We need the tube that joins a robot's roll joint to its wrist, 248 mm from face to face. Measure from the rear face, on the common axis.

At the rear sits a gear unit 110 mm across, with a 70 mm pilot 4 mm high. Twelve M5 screws come through it from behind on a 92 mm circle. Just ahead of that pilot, a 20 x 32 x 7 bearing must be held for a drive tube, which runs on to the wrist. At the front is the wrist body, 112 mm across. It has a 70 mm spigot 4 mm long and twelve M5 threads on a 98 mm circle, in threes at 45° ± 14° and so on round. A 5 mm dowel sits at radius 49, at 90°, midway between two of the threes.

The wrist is already closed when this part goes on, so its screws have to be driven from the forearm's side. Tilting moment 390 N m, twist 178 N m at peak. Make 1,200 a year.

Weight here hangs far out on the arm, so I choose A356, sand cast over a core.

Both ends flare to 112 mm to cover their neighbours, and the tube narrows to about 86 mm between them. The wall there is about 6 mm. Even if the full 390 N m reached the waist, the stress would be about 14 MPa.

The rear end has a wall about 17 mm deep. It holds the M5 threads, the 70 mm pilot bore and, ahead of that, the 32 mm bearing seat, all cut from one side so that they run true to each other. A pilot bore 4 mm deep leaves no room under the 4 mm pilot: it can land on the floor before the faces meet, and the screws then don't clamp the joint. So I make the bore 4.5 mm deep. The bearing seat runs on from there to 12 mm from the rear face, which is 7.5 mm for the 7 mm bearing.

At the front the screws are the problem. I mill four pockets into the outside, each 32 mm long, behind a 10 mm flange. Three M5 x 20 screws are laid into each pocket from the side and driven forward with a short key. The cavity narrows toward this end, so metal remains under the pocket floors.

The model, in CadQuery:

```python
"""Forearm."""

import math
import cadquery as cq

FOREARM_LENGTH = 860
SNUG = 0.01
POINT = math.tan(math.radians(20))  # height of a 140 degree drill point for each mm of radius


def polar(r, degrees):
    return r * math.cos(math.radians(degrees)), r * math.sin(math.radians(degrees))


def turned(outline):
    """An outline of (x, radius) or (x, radius, corner radius) revolved about X."""
    profile = cq.Workplane("XY").moveTo(*outline[0])
    for before, (u, v, *size), after in zip(outline, outline[1:], outline[2:]):
        if not size:
            profile = profile.lineTo(u, v)
            continue
        here, r = cq.Vector(u, v), size[0]
        a, b = ((cq.Vector(*p[:2]) - here).normalized() for p in (before, after))
        half = a.getAngle(b) / 2
        run = r / math.tan(half)
        start, end = here + a * run, here + b * run
        middle = here + (a + b).normalized() * (r / math.sin(half) - r)
        profile = profile.lineTo(start.x, start.y).threePointArc(middle.toTuple()[:2], end.toTuple()[:2])
    return profile.lineTo(*outline[-1]).close().revolve(360, (0, 0, 0), (1, 0, 0))


ARM_FRONT = 308
JOINT_FLANGE = 10

A4_LENGTH = 116
A4_GEAR_LENGTH, A4_PCD, A4_SCREWS = 30, 92, 12
A4_PILOT, A4_PILOT_LENGTH = 70, 4
BEARING_OD, BEARING_WIDTH = 32, 7
A4_HUB_X = ARM_FRONT + A4_LENGTH
FOREARM_X = A4_HUB_X + A4_GEAR_LENGTH
NECK_X = -158  # the wrist body's flange, from the wrist centre
TUBE_LENGTH = FOREARM_LENGTH + NECK_X - FOREARM_X
FLARE_R, WAIST_R, NECK_PILOT = 56, 44, 70

forearm_skin = turned([
    (0, 0),
    (0, FLARE_R),
    (22, FLARE_R, 150),
    (172, WAIST_R - 1.5, 70),
    (232, FLARE_R, 30),
    (TUBE_LENGTH, FLARE_R),
    (TUBE_LENGTH, 0),
])

pilot_r, neck_r = A4_PILOT / 2, NECK_PILOT / 2
pilot_floor = A4_PILOT_LENGTH + 0.5  # the pilot stays clear of the floor
bearing_r = (BEARING_OD + SNUG) / 2
bearing_floor = pilot_floor + BEARING_WIDTH + 0.5
forearm_room = turned([
    (0, 0),
    # Ring pilot
    (0, pilot_r + 0.5),
    (0.5, pilot_r),
    (pilot_floor, pilot_r),
    # Tube bearing seat
    (pilot_floor, bearing_r + 0.5),
    (pilot_floor + 0.5, bearing_r),
    (bearing_floor, bearing_r),
    (bearing_floor, 13),
    (17, 13),
    (17, FLARE_R - 7, 6),
    (170, WAIST_R - 7, 70),
    (215, 33),
    # Wrist pilot
    (TUBE_LENGTH - 5, 33),
    (TUBE_LENGTH - 5, neck_r),
    (TUBE_LENGTH - 0.5, neck_r),
    (TUBE_LENGTH, neck_r + 0.5),
    (TUBE_LENGTH, 0),
])
forearm = forearm_skin.cut(forearm_room)

# Ring threads
ring_thread = turned([(-0.01, 0), (-0.01, 2.5), (12, 2.5), (12, 2.1), (14.4, 2.1), (14.4 + 2.1 * POINT, 0)])
for k in range(A4_SCREWS):
    spot = polar(A4_PCD / 2, (180 + 360 * k) / A4_SCREWS)
    forearm = forearm.cut(ring_thread.translate((0, *spot)))

# Joint holes: three screws in each of the four pockets
joint_depth = JOINT_FLANGE + 0.5
joint_hole = turned([(0.01, 0), (0.01, 2.75), (-joint_depth, 2.75), (-joint_depth - 2.75 * POINT, 0)])
for a in (45, 135, 225, 315):
    for s in (-1, 0, 1):
        forearm = forearm.cut(joint_hole.translate((TUBE_LENGTH, *polar(49, a + s * 14))))

# Joint pin hole
pin_hole = turned([(0.01, 0), (0.01, 2.5), (-9, 2.5), (-9, 2.4), (-10, 2.4), (-10 - 2.4 * POINT, 0)])
forearm = forearm.cut(pin_hole.translate((TUBE_LENGTH, 0, 49)))

# Screw pockets
screw_pocket = (
    cq.Workplane("XY")
    .box(32, 44, FLARE_R - 42 + 1, centered=(True, True, False))
    .edges("|Z")
    .fillet(4.5)
    .translate((TUBE_LENGTH - JOINT_FLANGE - 32 / 2, 0, 42))
)
for a in (45, 135, 225, 315):
    forearm = forearm.cut(screw_pocket.rotate((0, 0, 0), (1, 0, 0), a))

result = forearm
```
